Turning a robot's camera head takes a gear on its vertical spindle, driven by a hardened 18-tooth pinion of module 1 at a centre distance of 45 mm with up to 3 N m. Measured down from the inner ring of the bearing above (40 mm inside, 49 mm outside), on which alone the gear bears, the pinion's teeth run from 4 to 14 mm, a fixed ceiling starts at 2 mm outside a 68 mm circle, and a shim of 42 mm diameter closes the stack at 13 mm; the spindle is 30 mm with a 5 × 5 × 10 mm key. It runs greased in a closed room, and 100 are needed each year.

A 45 mm centre distance with 18 teeth of module 1 leaves 72 teeth for the gear, a ratio of 4. The tooth force is 3 / 0.009 = 333 N. Over an 8 mm face that bends the tooth root with about 333 / (8 × 0.43) = 97 MPa, comfortable for C45. The teeth are hobbed and induction hardened to wear as slowly as the pinion's.

The gear can't be a plain 13 mm disc: its teeth would touch the fixed ceiling. So the toothed disc fills only the lower 8 mm, 3 mm clear of the ceiling and 1 mm inside the pinion's teeth at both ends. A 46 mm hub rises the other 5 mm to the bearing's inner ring and passes inside the 68 mm circle.

The bore is ground after hardening, so the teeth run true on the spindle. It has a broached keyway and 0.5 mm chamfers for assembly.

The part in FreeCAD (millimetres):

```python
"""Pan gear. z runs up from its lower face, which lies on the shim, 13 below the bearing's inner ring."""

import math
import FreeCAD as App
import Part
from FreeCAD import Vector

KEY = (5, 5, 3, 2.3)
LEAD_IN = 0.5
GEAR_SEAT = 30
GEAR_TEETH = 72
MODULE = 1
BACKLASH = 0.05
GEAR_W = 8
GEAR_L = 13
GEAR_HUB_D = 46


def polar(radius, degrees):
    return Vector(radius * math.cos(math.radians(degrees)), radius * math.sin(math.radians(degrees)), 0)


def hub_keyway(bore, key=KEY):
    """A broached keyway toward +x, through a hub on the z axis."""
    return Part.makeBox(bore / 2 + key[3], key[0], 2000, Vector(0, -key[0] / 2, -1000))


def involute_gear(teeth, backlash, addendum=MODULE):
    """The outline of a 20 degree involute gear with a tooth on +x."""
    pitch, pressure = MODULE * teeth / 2, math.radians(20)
    base, root, tip = pitch * math.cos(pressure), pitch - 1.25 * MODULE, pitch + addendum
    roll = lambda r: math.tan(math.acos(min(base / r, 1))) - math.acos(min(base / r, 1))
    half = lambda r: math.degrees((math.pi * MODULE / 2 - backlash) / (2 * pitch) + roll(pitch) - roll(r))
    start, edges = max(base, root), []
    for k in range(teeth):
        at = lambda r, side: polar(r, 360 * k / teeth + side * half(r))
        if start > root:
            edges.append(Part.LineSegment(at(root, -1), at(start, -1)).toShape())
        edges.append(Part.Arc(at(start, -1), at((start + tip) / 2, -1), at(tip, -1)).toShape())
        edges.append(Part.LineSegment(at(tip, -1), at(tip, 1)).toShape())
        edges.append(Part.Arc(at(tip, 1), at((start + tip) / 2, 1), at(start, 1)).toShape())
        if start > root:
            edges.append(Part.LineSegment(at(start, 1), at(root, 1)).toShape())
        edges.append(Part.LineSegment(at(root, 1), polar(root, 360 * (k + 1) / teeth - half(root))).toShape())
    return Part.Face(Part.Wire(edges))


gear = involute_gear(GEAR_TEETH, BACKLASH).extrude(Vector(0, 0, GEAR_W))
gear = gear.fuse(Part.makeCylinder(GEAR_HUB_D / 2, GEAR_L)).removeSplitter()
gear = gear.cut(Part.makeCylinder(GEAR_SEAT / 2, GEAR_L + 2, Vector(0, 0, -1)))
gear = gear.makeChamfer(LEAD_IN, [e for e in gear.Edges
                                  if isinstance(e.Curve, Part.Circle) and abs(e.Curve.Radius - GEAR_SEAT / 2) < 0.01])
gear = gear.cut(hub_keyway(GEAR_SEAT))

result = gear
Part.show(result)
```
